We need the skirt that closes the edge of a medical cart's base, 100 a year. Heights are from the floor; lengths are from the column's face.

Inside it lies a steel plate 600 mm wide, from 238 in front to 370 behind, at heights 155 to 167. Castor wheels swing out below, with their tops at 125. Four blocks on the plate hold the skirt: they sit 100 in front and 200 behind, end about 309 mm from the middle, reach up to 195, and are cut to suit your inner face, to which they are glued.

A separate cover rises through the skirt. At height 195 it is 580 wide, from 236 in front to 362 behind, with corner radii of 25 and 52. Its front bows out about 6 mm in the middle, where it reaches the 236. Its walls lean in 1.5 degrees. Its top is flat at 322, and slopes down at 33 degrees from 95 in front, with that bend rounded to a radius of 230. The cover should stand slightly proud. Expect knocks from shoes and door frames, and keep the width under 700.

This is a large, shallow, open shell with no load but knocks. At 100 a year I thermoform it from flame-retardant ABS, over one form. The sheet stretches to about 1.8 times its area, so it starts about 6.3 mm thick to leave a wall of 3.5 mm on average.

It is 626 mm wide and about 644 long, so it clears the plate by about 9 mm at the sides. The lower edge is at 150 mm, 25 above the tyres. Walls lean in 1.5 degrees to leave the form, and the upper edge is rounded to 14 mm so that the sheet doesn't thin there.

The top follows the cover's line 9 mm lower: flat at 313, then down toward the front. After forming, the middle is routed out. A border 18 to 21 mm wide remains, which stiffens the long walls. The cut clears the cover by 0.8 mm at its rim. As the cover leans inward, the visible gap grows from about 1.5 mm in front to 4 at the back.

The model, in build123d:

```python
"""Base surround. z = 0 is its lower edge, 150 above the floor; y = 0 is the column's face, and y runs toward the back."""

import math
from build123d import *

SHEET = 3.5  # wall of the formed shells
DRAFT = 1.5
BASE_HALF, BASE_FRONT, BASE_REAR, BASE_EDGE = 313, -258, 385, 14
SKIRT_FOOT = 150
LID_TOP = 322
LID_BORDER = 23
LID_PROUD = 9
LID_GAP = 0.8
BASE_CORNERS = [(BASE_HALF, BASE_FRONT + 6, 48), (BASE_HALF, BASE_REAR, 75), (-BASE_HALF, BASE_REAR, 75), (-BASE_HALF, BASE_FRONT + 6, 48), (0, BASE_FRONT - 2, 4000)]
LID_LINE = [(-300, 191, 0), (-95, LID_TOP, 230), (420, LID_TOP, 0)]  # y, z, radius


def outline(corners, inset=0.0):
    """A face inside corners (x, y, radius) that run anticlockwise, set in by inset."""
    bends = []
    for before, (x, y, radius), after in zip(corners[-1:] + corners[:-1], corners, corners[1:] + corners[:1]):
        into, away = (Vector(x, y) - Vector(before[:2])).normalized(), (Vector(after[:2]) - Vector(x, y)).normalized()
        turn = math.atan2(into.cross(away).Z, into.dot(away))
        inward = Vector(-into.Y - away.Y, into.X + away.X).normalized()
        tip = Vector(x, y) + inward * inset / math.cos(turn / 2)
        radius = max(radius - math.copysign(1, turn) * inset, 0) if radius else 0
        tangent = radius * math.tan(abs(turn) / 2)
        bends.append((tip - into * tangent, tip + inward * math.copysign(radius / math.cos(turn / 2) - radius, turn), tip + away * tangent))
    edges = []
    for bend, following in zip(bends, bends[1:] + bends[:1]):
        if (bend[0] - bend[2]).length > 1e-6:
            edges.append(Edge.make_three_point_arc(*bend))
        edges.append(Edge.make_line(bend[2], following[0]))
    return Face(Wire(edges))


def formed_outline(corners, z, inset, draft, lean):
    """The outline of a formed shell, z from its rim. lean (x, angle) slopes the wall beyond that x further in."""
    drawn_in = [(x - z * math.tan(math.radians(lean[1])) if lean and x > lean[0] else x, y, radius) for x, y, radius in corners]
    return outline(drawn_in, inset + z * math.tan(math.radians(draft)))


def formed_body(corners, line, edge, inset=0.0, run_on=0.0, border=0.0, draft=DRAFT, lean=None):
    """The solid that a formed shell wraps: corners drawn up along Z with draft, cut off by line (y, z, radius; y rising) and rounded there.
    With inset it is the room inside; run_on carries it on below the rim."""
    high = max(z for _, z, _ in line) + 5
    low = min(z for _, z, _ in line) - 200
    side = [(line[0][0], low, 0), (line[-1][0], low, 0), *line[::-1]]
    section = lambda z: formed_outline(corners, z, border + inset, draft, lean).moved(Pos(0, 0, z))
    with BuildPart() as body:
        if lean:
            loft([section(-run_on), section(high)], ruled=True)
        else:
            extrude(section(-run_on), high + run_on, (0, 0, 1), taper=draft)
        extrude(Plane.YZ * outline(side, inset), 500, both=True, mode=Mode.INTERSECT)
        tops = [f for f in body.faces() if f.normal_at().Z > 0.5]
        rim = [e for f in tops for e in f.edges() if sum(any(e.is_same(other) for other in g.edges()) for g in tops) == 1]
        fillet(rim, edge - inset)
    return body.part


UPWARD = (0, 0, 1)


def surround_body(inset=0.0, run_on=0.0):
    return formed_body(BASE_CORNERS, [(y, z - LID_PROUD - SKIRT_FOOT, radius) for y, z, radius in LID_LINE], BASE_EDGE, inset, run_on)


def surround_opening():
    return outline(BASE_CORNERS, LID_BORDER - LID_GAP)


with BuildPart() as surround:
    add(surround_body())
    add(surround_body(SHEET, 1), mode=Mode.SUBTRACT)
    extrude(surround_opening(), LID_TOP, UPWARD, mode=Mode.SUBTRACT)

result = surround.part
```
